Grippers bolt to this part at the lower end of a robot's spindle. The tool side is ISO 9409-1-40-4-M6: rim 50 h8, recess 25 H7, four M6 on 40, pin hole 6 H7 on the same circle.

Heights are from the tool face, in mm. The shaft is 20 h7 with a 14 bore, which must stay open for hoses. Two straight ball grooves, 0.9 deep, run its full length, and a helical one winds round it. The shaft ends at 7. A flat 1 deep, closed at both ends, runs from 17 to 27.

The part is also the lift's upper stop. Its top meets a rubber ring, 34 outside and 22 inside, at 29, within a 40 opening.

Loads: 6 kg of tool and part, 12 N m about the axis, 750 N along it. If a load drops, the landing may pull with about 4 kN; that is an estimate. It must come off for service without marking the shaft. Indoors, 1,000 a year.

The flange must hold torque and pull on a ground shaft with ball grooves and still come off cleanly, so it clamps. The grooves take some of the clamp's area, but not of its friction. I turn it from C45, mill the hub, and zinc plate it with the fits masked.

The disc is 50 × 9 mm. The hub is 38 mm across, which passes the 40 mm opening, and its top is 29 mm above the tool face, to meet the rubber ring. Up to 16 mm the bore is a closed ring that centres the shaft. Above that, half the hub is milled away for a separate cap, drawn in by two M4 screws.

At about 3 kN a screw, friction holds 2 × 6 × 0.15 = 1.8 kN along the shaft, or 18 N m. 750 N and 12 N m together ask for √(0.75² + 1.2²) = 1.4 kN. A set screw on the flat fixes the angle. In a 4 kN drop the clamp may slip up to 3 mm, until that screw meets the flat's end; this needs a test.

The M6 holes cut into the hub's side, so relief grooves run up it above 8 mm of thread.

The part in FreeCAD (millimetres):

```python
"""Tool flange. Its half hub and the clamp cap squeeze the shaft's end, a set screw bears on the flat; it is the upper stop of the stroke too."""

import math
import FreeCAD as App
import Part
from FreeCAD import Vector

LEAD_IN = 0.5
SHAFT_D = 20
SHAFT_BORE = 14
SHAFT_Z0 = 153
FLANGE_D, FLANGE_T, FLANGE_Z, HUB_D, HUB_H, CLAMP_Z = 50, 9, 146, 38, 29, 16  # the rim is the 50 h8 of ISO 9409-1
FLANGE_CIRCLE = 40
FLANGE_RECESS, FLANGE_PIN = (25, 4), (6, 6)  # ISO 9409-1-40-4-M6, both H7: diameter, depth


def ring(circle, count, first=0):
    return [(circle / 2 * math.cos(math.radians(first + 360 * k / count)), circle / 2 * math.sin(math.radians(first + 360 * k / count))) for k in range(count)]


CLAMP_SCREW_X = 14.3
SLIT = 1
SHAFT_FLAT = (1, 10, 20)  # depth, from and to above the shaft's end
FLAT_SCREW = [(0, SHAFT_Z0 - FLANGE_Z + sum(SHAFT_FLAT[1:]) / 2)]
CENTRE = [(0, 0)]


def rod(d, z0, z1, x=0, y=0):
    return Part.makeCylinder(d / 2, z1 - z0, Vector(x, y, z0))


def drilled(shape, d, z0, z1, at=CENTRE):
    for x, y in at:
        shape = shape.cut(rod(d, z0, z1, x, y))
    return shape


def seat(d, mouth, floor):
    """A bore with a lead-in at its mouth."""
    way = math.copysign(LEAD_IN, floor - mouth)
    axis = Vector(0, 0, way)
    lead_in = Part.makeCone(d / 2 + LEAD_IN, d / 2, LEAD_IN, Vector(0, 0, mouth), axis)
    bore = Part.makeCylinder(d / 2, abs(floor - mouth) - LEAD_IN, Vector(0, 0, mouth + way), axis)
    return lead_in.fuse(bore)


CAP_Z = CLAMP_Z + SLIT
CLAMP_SCREWS = [(s * CLAMP_SCREW_X, (CAP_Z + HUB_H) / 2) for s in (-1, 1)]
FLANGE_HOLES, FLANGE_SEATS = ring(FLANGE_CIRCLE, 4, 45), (6.35, FLANGE_T - 1)
FLANGE_PIN_AT = ring(FLANGE_CIRCLE, 1)

flange = rod(FLANGE_D, 0, FLANGE_T).fuse(rod(HUB_D, FLANGE_T, HUB_H))
flange = flange.cut(seat(SHAFT_D, HUB_H, SHAFT_Z0 - FLANGE_Z))
flange = drilled(flange, SHAFT_BORE, 0, HUB_H)
flange = flange.cut(Part.makeBox(60, 30 + SLIT / 2, HUB_H - CLAMP_Z, Vector(-30, -30, CLAMP_Z)))
for x, z in CLAMP_SCREWS + FLAT_SCREW:
    flange = flange.cut(Part.makeCylinder(4 / 2, 20, Vector(x, 0, z), Vector(0, 1, 0)))
flange = flange.cut(seat(FLANGE_RECESS[0], 0, FLANGE_RECESS[1]))
flange = drilled(flange, FLANGE_PIN[0], 0, FLANGE_PIN[1], FLANGE_PIN_AT)
flange = drilled(flange, FLANGE_PIN[0] - 0.2, 0, FLANGE_PIN[1] + 1, FLANGE_PIN_AT)
flange = drilled(flange, 6, 0, FLANGE_T, FLANGE_HOLES)
flange = drilled(flange, FLANGE_SEATS[0], FLANGE_SEATS[1], HUB_H, FLANGE_HOLES)

result = flange.removeSplitter()
Part.show(result)
```
